First-stage rotor of a small two-stage axial fan. Heights z are from the outlet end of this stage's frame; air flows toward it.

- Runs at 15,800 rpm, anticlockwise seen from the intake. Free flow 15.1 l/s; 285 Pa shut.
- Sits on a steel rotor cup 19 mm in diameter, from z 6.3 to its closed end at z 24.5. A fine straight knurl stands 0.06 mm proud from z 21.5 to z 24.
- Duct radius: 18.92 mm at z 6.3, widening to 19.12 mm at z 26. The frame ends at z 28.
- Fixed struts reach z 3.
- Must be balanced after fitting, by adding weight.
- Air up to 50 °C, UL 94 V-0.
- 100,000 a year, so tooling should be simple.

At free flow the air crosses the ring between hub and tip at about 22 m/s, while the tips move at 30.6 m/s. The air therefore meets the tips about 55 degrees from the axis. The blades lean about 50 degrees there at the intake edge and straighten toward the outlet, which turns the air and raises pressure.

The material is glass-filled PBT, V-0, injection moulded. Five blades stand 72 degrees apart and each sweeps only 49 degrees, so they do not overlap along the axis and a two-plate mould opens without slides.

The tip radius of 18.5 mm leaves at least 0.42 mm to the duct. The hub's bore grips the cup over the last 3 mm only, with 0.08 mm interference on diameter; below that it is relieved, so pressing on is short and straight. The cup's end stops against the 2 mm nose.

A groove in the nose, 1.6 mm wide and 1 mm deep, takes balancing putty. The gate's stub sits in a shallow dimple.

The model, in CadQuery:

```python
"""Inlet impeller."""

import math
import cadquery as cq

FAN = 40
HALF = 28
HUB_R = 11
CUP_R = 9.5
CUP_Z = 6.3
CUP_END = 24.5
CUP_SEAT = 3
GRIP = 0.08
NOSE_T, TIP_R, BLADE_W = 2, 18.5, 1.6
DIMPLE_D, DIMPLE_H, GATE_D = 4, 0.4, 2.4  # in the middle of the nose, round the stub of the gate
TRIM_R = 7.5
TRIM_W = 1.6
TRIM_H = 1
INLET_BLADES = (5, CUP_Z, 23.5, (0, 9, 20, 33, 49))  # count, from, to, twist at even steps


def cone(radius, z0, z1, draft):
    """A drafted cylinder that has this radius at z0 and widens toward z1."""
    wide = radius + abs(z1 - z0) * math.tan(math.radians(draft))
    return (
        cq.Workplane("XZ")
        .polyline([(0, z0), (radius, z0), (wide, z1), (0, z1)])
        .close()
        .revolve(360, (0, 0, 0), (0, 1, 0))
    )


def blade_levels(blades):
    _, low, high, twist = blades
    return [
        cq.Location((0, 0, low + (high - low) * k / (len(twist) - 1)), (0, 0, 1), angle)
        for k, angle in enumerate(twist)
    ]


def twisted(corners, levels):
    """A loft through the same outline at every level."""
    outline = cq.Wire.makePolygon([cq.Vector(x, y, 0) for x, y in corners], close=True)
    return cq.Workplane(obj=cq.Solid.makeLoft([outline.moved(level) for level in levels]))


def under_blade(blades):
    """The wedge between a blade's middle surface and the hub's mouth, which the mould's core fills."""
    levels = blade_levels(blades)
    wedge = twisted([(2, 0), (FAN, 0), (FAN, 4 * FAN), (2, 8)], levels)
    beyond = cq.Workplane("XY").box(18 * FAN, 9 * FAN, 2 * FAN, centered=(True, False, True))
    place = levels[-1] * cq.Location((0, BLADE_W / 2, 0), (1, 0, 0), 3)
    return wedge.cut(cq.Workplane(obj=beyond.val().moved(place)))


blades = INLET_BLADES

blade = (
    twisted(
        [
            (CUP_R, -BLADE_W / 2),
            (FAN / 2, -BLADE_W / 2),
            (FAN / 2, BLADE_W / 2),
            (CUP_R, BLADE_W / 2),
        ],
        blade_levels(blades),
    )
    .intersect(cq.Workplane("XY").circle(TIP_R).extrude(HALF))
    .union(under_blade(blades).intersect(cone(HUB_R + 0.05, CUP_Z, CUP_END, 1)))  # there the hub's draft runs the other way
)

wheel = (
    cq.Workplane("XY", origin=(0, 0, CUP_Z))
    .circle(HUB_R)
    .extrude(CUP_END + NOSE_T - CUP_Z, taper=1)
    .edges(">Z")
    .fillet(NOSE_T)
)
for k in range(blades[0]):
    wheel = wheel.union(blade.rotate((0, 0, 0), (0, 0, 1), 360 * k / blades[0]))

# The balancing groove in the impeller's nose
trim_ring = (
    cq.Workplane("XY", origin=(0, 0, CUP_END + NOSE_T - TRIM_H))
    .circle(TRIM_R + TRIM_W / 2)
    .circle(TRIM_R - TRIM_W / 2)
    .extrude(TRIM_H)
)
dimple = (
    cq.Workplane("XY", origin=(0, 0, CUP_END + NOSE_T - DIMPLE_H))
    .circle(DIMPLE_D / 2)
    .circle(GATE_D / 2)
    .extrude(DIMPLE_H)
)

result = (
    wheel.cut(cq.Workplane("XY").circle(CUP_R - GRIP / 2).extrude(CUP_END))
    .cut(cone(CUP_R + GRIP, CUP_END - CUP_SEAT, 0, 1))
    .cut(trim_ring)
    .cut(dimple)
)
```
